The far end of a 640 mm ball screw needs radial support, but must be free to move lengthwise as the screw warms. The same part stops the shuttle if it overruns.

Everything is measured from the screw's axis:
- Milled seat 25 mm below, between walls 106.1 mm apart, with two M6 threads 90 mm apart across the screw.
- One deep groove bearing, 32 mm outside and 9 mm wide, already held on the screw.
- Rubber buffer with an M6 stud 8 mm long, 34 mm above the axis, facing the shuttle.
- Impact on the buffer: 1.5 kN along the screw. The bearing brings no thrust.
- The screw's length may be off by a millimetre.
- Two a year, in a dry hall.

Because the bearing is held on the screw, its outer ring must slide here. So the 32 mm seat runs straight through the 22 mm block with no shoulder. The 9 mm bearing has room both for the error in length and for growth, about 0.15 mm over 20 °C. A through bore is also the easiest to make true.

I mill it from 6061, with ears 106 mm wide and 17 mm high for the bolts, and a 64 mm tower. The tower is 70 mm high, which leaves 8 mm of metal above the buffer's thread.

The impact decides the thickness. At the bore only 32 mm of width remains, and 1.5 kN at 34 mm gives 51 N m there, or about 20 MPa. At the seat the lever is 59 mm, and each M6 bolt sees about 4 kN, below its preload. The block is anodised.

CAD program (CadQuery, mm):

```python
"""Support block. The origin lies on the screw's axis, which runs along z, and the milled seat lies toward -y.
So the brief's "above" is +y here, and +z points along the screw, toward the shuttle."""

import cadquery as cq

BEARING_D = 32
LEAD_IN = 0.5
DRIVE_H = 25  # the screw's axis above the seats
EAR_W, EAR_H, EAR_PITCH, TOWER_W, TOWER_R = 106, 17, 90, 64, 6.5
SUPPORT_T = 22
SUPPORT_H = 70
BUFFER_LEFT = (0, 34)
CLEARANCE = {3: 3.4, 4: 4.5, 5: 5.5, 6: 6.6, 8: 9}
BOTH = (-1, 1)

seat = cq.Workplane("XY", origin=(0, -DRIVE_H, 0))
ears = seat.box(EAR_W, EAR_H, SUPPORT_T, centered=(True, False, False))
tower = seat.box(TOWER_W, SUPPORT_H, SUPPORT_T, centered=(True, False, False))
part = ears.union(tower).edges("|Z").edges("not(<X or >X)").fillet(TOWER_R)

part = (
    part.copyWorkplane(cq.Workplane("XZ", origin=(0, EAR_H - DRIVE_H, 0)))
    .pushPoints([(s * EAR_PITCH / 2, SUPPORT_T / 2) for s in BOTH])
    .circle(CLEARANCE[6] / 2)
    .cutBlind(EAR_H)
)

front = cq.Workplane("XY", origin=(0, 0, SUPPORT_T))
part = (
    part.copyWorkplane(front)
    .pushPoints([(0, 0)])
    .hole(BEARING_D)
    .faces(">Z")
    .edges(cq.selectors.RadiusNthSelector(-1))
    .chamfer(LEAD_IN)
)
part = part.copyWorkplane(front).pushPoints([BUFFER_LEFT]).hole(6)

result = part
```
